This part joins a suction tube to a quick-change cup at the tip of a picking robot's tool. Take the face between part and cup as the datum.

Above it comes the tube: 32 mm outside, 27 mm inside, its end 20 mm from the datum. A 4.1 mm dimple, 1.2 mm deep, lies 12 mm from that end and takes the point of an M6 x 8 dog screw.

At the datum, a ring magnet of 32 x 22 x 5 mm lies flush and holds the cup's steel adapter with 100 N. The adapter has a 44 mm collar, a plug 20 mm across and 14 mm long that enters the part, and a 3.3 mm hole on a 19 mm radius for a 3 x 8 mm dowel.

Loads are 5 kg hanging from the cup, and air at 0.3 bar below atmosphere passes through the middle. Yearly need: 150.

Every feature but two is round and on one axis, so it is turned from 6061 bar, then drilled for the dowel and tapped for the screw. Aluminium doesn't draw the magnet's field away from the steel adapter, and it keeps the tip of the arm light.

At the datum the outside is 44 mm, flush with the adapter's collar, so no step between the two catches on goods. The dog screw would catch if that width ran all the way up: its tip rests 14.8 mm from the axis, so its 8 mm end at 22.8 mm, 0.8 mm outside the surface. So the part widens to 47 mm round the screw, which ends 0.7 mm below the surface, with almost 6 mm of thread in the wall. A cone from 16 mm to 26 mm above the datum leads to that width without a step. The widening adds 13 g. The tube stands 24 mm deep in a 32.1 mm socket. The M6 thread lies 32 mm above the datum, level with the dimple. Below the tube a 20.2 mm bore guides the adapter's plug with 0.2 mm of play.

The magnet's pocket is 32.1 mm across and 5 mm deep, which leaves room for glue. The dowel's seat fits between pocket and outside with about 1.5 mm of wall on each side. It is 6 mm deep, so 2 mm of dowel stands out to clock the cup. Anodising protects the surface from rubbing.

The model, in CadQuery:

```python
"""Cup coupling."""

import cadquery as cq

LEAD_IN = 0.5  # chamfer on seats, spigots and shaft ends
GLUE_GAP = 0.1
TUBE_D = 32
COUPLING_D, COUPLING_LONG, COUPLING_SOCKET = 44, 44, 24
SWELL_D, SWELL_CONE = 47, (26, 16)  # wider round the dog screw, so that its end stays below the surface; the cone under that, from and to

DOG_SCREW = (6, 8)
COUPLING_SCREW = COUPLING_LONG - COUPLING_SOCKET / 2
MAGNET = (32, 22, 5)
DOWEL_CIRCLE, DOWEL_D, DOWEL_LONG = 38, 3, 8
ADAPTER_PLUG = (20, 14)

COUPLING_OUTSIDE = [
    (SWELL_D / 2 - 3, COUPLING_LONG),
    (SWELL_D / 2, COUPLING_LONG - 3),
    (SWELL_D / 2, SWELL_CONE[0]),
    (COUPLING_D / 2, SWELL_CONE[1]),
    (COUPLING_D / 2, 0),
]
COUPLING_INSIDE = [
    (TUBE_D / 2 + LEAD_IN, COUPLING_LONG),
    ((TUBE_D + GLUE_GAP) / 2, COUPLING_LONG - LEAD_IN),
    ((TUBE_D + GLUE_GAP) / 2, COUPLING_LONG - COUPLING_SOCKET),
    ((ADAPTER_PLUG[0] + 0.2) / 2, COUPLING_LONG - COUPLING_SOCKET),
    ((ADAPTER_PLUG[0] + 0.2) / 2, MAGNET[2] + 1),
    (MAGNET[1] / 2, MAGNET[2]),
    ((MAGNET[0] + GLUE_GAP) / 2, MAGNET[2]),
    ((MAGNET[0] + GLUE_GAP) / 2, 0),
]
outline = COUPLING_OUTSIDE + COUPLING_INSIDE[::-1]

dowel_seat = (
    cq.Workplane("XY", origin=(-DOWEL_CIRCLE / 2, 0, 0))
    .circle(DOWEL_D / 2)
    .extrude(DOWEL_LONG - 2)
)
screw_hole = (
    cq.Workplane("XZ", origin=(0, SWELL_D / 2, COUPLING_SCREW))
    .circle(DOG_SCREW[0] / 2)
    .extrude(9)
)

result = (
    cq.Workplane("XZ")
    .polyline(outline)
    .close()
    .revolve(360, (0, 0, 0), (0, 1, 0))
    .cut(dowel_seat)
    .faces("<Z")
    .edges(cq.selectors.RadiusNthSelector(0))
    .chamfer(LEAD_IN)
    .cut(screw_hole)
)
```
